A spinning disc breaks the drone's pesticide into droplets, and this part feeds and shrouds it. Datum: the lower end face of the disc's motor, on the shaft's axis, z up.

The face is 30 mm across, with three M3 threads evenly spaced on a 10 mm radius round an 8 mm shaft; one lies straight across the shaft from the hose. From 12 mm above it the motor is 37 mm across. The disc is 70 mm across; its vanes' tops are at z = -17 and its hub reaches up to z = -11, about 12 mm across. It turns at 8,500 rpm, and droplets must leave its rim freely.

Liquid comes down a soft hose of 5.5 mm bore, parallel to the shaft and 27 mm from it, ending about 8 mm above the face. Two pumps of 5 L/min feed four such heads, so flow is up to 2.5 L/min each, and it must land near the disc's hub, or the vanes won't share it evenly.

Agrochemicals all day, a rinse at night; 1,200 a year.

Polypropylene resists the chemicals, and the quantity justifies a mould that makes shroud and hose nipple in one piece.

The shroud is 76 mm across with a 2 mm wall. Its rim ends at z = -16, 1 mm above the vanes, so it covers the disc from above and the droplets fly out beneath it. A 10 mm hole clears the shaft, and three screws hold the 2 mm ceiling to the motor.

The nipple stands 27 mm out, about 5 mm clear of the motor's case. Its upper 10 mm is 6.5 mm thick, so the hose stretches over it by 1 mm. At 2.5 L/min the liquid enters the 4 mm bore at about 3.3 m/s.

Straight down it would land too near the rim. So the bore goes on into a spout under the ceiling and ends on a floor sloped at 30 degrees, which turns the jet inward to the hub. The spout's flat leans 3 degrees, so the mould can shut there without a slide.

The part in CadQuery (millimetres):

```python
"""Spray head. Shroud over the disc, with the nipple that feeds it.
The motor's end face, the brief's datum, lies at z = -259 here; the nipple stands on +x."""

import math
import cadquery as cq

DRAFT = 1
SHUT_OFF = 3
SPINNER_END = -259
HEAD_SCREW_R = 10
HEAD_D, HEAD_H, HEAD_WALL, FEED_X, FEED_TOP = 76, 16, 2, 27, -241
CLEAR = {3: 3.4, 4: 4.5, 5: 5.5, 6: 6.6, 8: 8.4}


def sin(degrees):
    return math.sin(math.radians(degrees))


def cos(degrees):
    return math.cos(math.radians(degrees))


def tan(degrees):
    return math.tan(math.radians(degrees))


def post(point, axis, d, length, taper):
    """A round boss that stands on point, narrowing by taper degrees a side."""
    cone = cq.Solid.makeCone(d / 2, d / 2 - length * tan(taper), length, cq.Vector(*point), cq.Vector(*axis))
    return cq.Workplane(obj=cone)


UP, DOWN = (0, 0, 1), (0, 0, -1)
JET_Z, JET_SLOPE, FEED_BORE, FEED_TAIL = SPINNER_END - 8, 30, 4, (6.5, 10)
JET_FACE = cq.Plane((FEED_X - 1, 0, JET_Z), (0, 1, 0), (cos(SHUT_OFF), 0, sin(SHUT_OFF)))  # the spout's flat, in which the bore opens


def feed_bore():
    """The nipple's bore; its slanted floor turns the jet toward the disc's hub."""
    floor = cq.Plane((FEED_X, 0, JET_Z), (0, 1, 0), (-sin(JET_SLOPE), 0, cos(JET_SLOPE)))
    return post((FEED_X, 0, FEED_TOP), DOWN, FEED_BORE, FEED_TOP - JET_Z + 3, 0.5).intersect(
        cq.Workplane(floor).rect(50, 50).extrude(40)
    )


radius, rim, ceiling = HEAD_D / 2, SPINNER_END - HEAD_H, SPINNER_END - HEAD_WALL

spout = post((FEED_X, 0, ceiling), DOWN, 7, ceiling - JET_Z + 3, DRAFT).intersect(
    cq.Workplane(JET_FACE).rect(30, 30).extrude(15)
)

# the inner corner is rounded first, so that the outer round does not break through the wall
shroud = (
    cq.Workplane("XZ")
    .polyline([
        (5, SPINNER_END),
        (radius - 1, SPINNER_END),
        (radius, rim),
        (radius - HEAD_WALL, rim),
        (radius - 1 - HEAD_WALL, ceiling),
        (5, ceiling),
    ])
    .close()
    .revolve(360, (0, 0, 0), (0, 1, 0))
    .edges(cq.selectors.RadiusNthSelector(1))
    .fillet(5)
    .faces(">Z")
    .edges(cq.selectors.RadiusNthSelector(-1))
    .fillet(7)
)

head_screws = (
    cq.Workplane("XY", origin=(0, 0, SPINNER_END))
    .polarArray(HEAD_SCREW_R, 60, 360, 3)
    .circle(CLEAR[3] / 2)
    .extrude(-HEAD_WALL)
)

result = (
    shroud
    .union(spout)
    .union(post((FEED_X, 0, SPINNER_END - 1), UP, 8.5, FEED_TOP - FEED_TAIL[1] - SPINNER_END + 1, DRAFT))
    .union(post((FEED_X, 0, FEED_TOP - FEED_TAIL[1]), UP, *FEED_TAIL, 0.6))
    .cut(feed_bore())
    .cut(head_screws)
)
```
